When the vacuum's fan stops, dirt must not fall back out of the bin through its intake flue. Design the valve that closes the flue's top.

Datum: middle of the flue's mouth, on the flat land round it; y to the rear, z up. The mouth is 43.6 x 7.0 mm (x by y). The land is 3 mm wide along the front edge and 1.5 on the other three sides. Above it there are 20 mm of free height up to the bin's cover; from 6 behind the datum, a finger pocket in the cover leaves only 11. The bin's front wall stands 9.8 in front of the datum.

Air rises at about 2.8 l/s, and the valve may cost no more than 200 Pa. It opens and shuts by itself, with hair and crumbs passing. The bin is ABS and gets rinsed. 100,000 a year.

With 200 Pa to spend, there is no room for a hinge with friction or a spring. A flap of thin natural rubber bends along its front edge, and falls shut by its own stiffness and weight.

The thickness decides. Stiffness grows with its cube, so 0.5 sheet would be 4.6 times as stiff as 0.3. I take 0.3 latex sheet. I expect about 160 Pa to lift it by some 60° at full flow; that has to be tested.

The flap is 48 x 12. It overlaps the mouth by 2.2 at each side and 2 at the rear, so it rests on the land all round. A strip 2.9 wide along the front is glued to the wide land, and the other 9.1 are free. Standing at 70° its tip is 9.1 × sin 70° = 8.6 high, inside even the 11 under the finger pocket.

A flat outline needs only a steel-rule die. Corners of radius 1 give tears no place to start.

The model, in CadQuery:

```python
"""Bin flap. The origin is the middle of its underside, 0.5 in front of the brief's datum."""

import cadquery as cq

BIN_FLAP = (48, 12, 0.3)
BIN_FLAP_R = 1

result = (
    cq.Workplane("XY")
    .box(*BIN_FLAP, centered=(True, True, False))
    .edges("|Z")
    .fillet(BIN_FLAP_R)
)
```
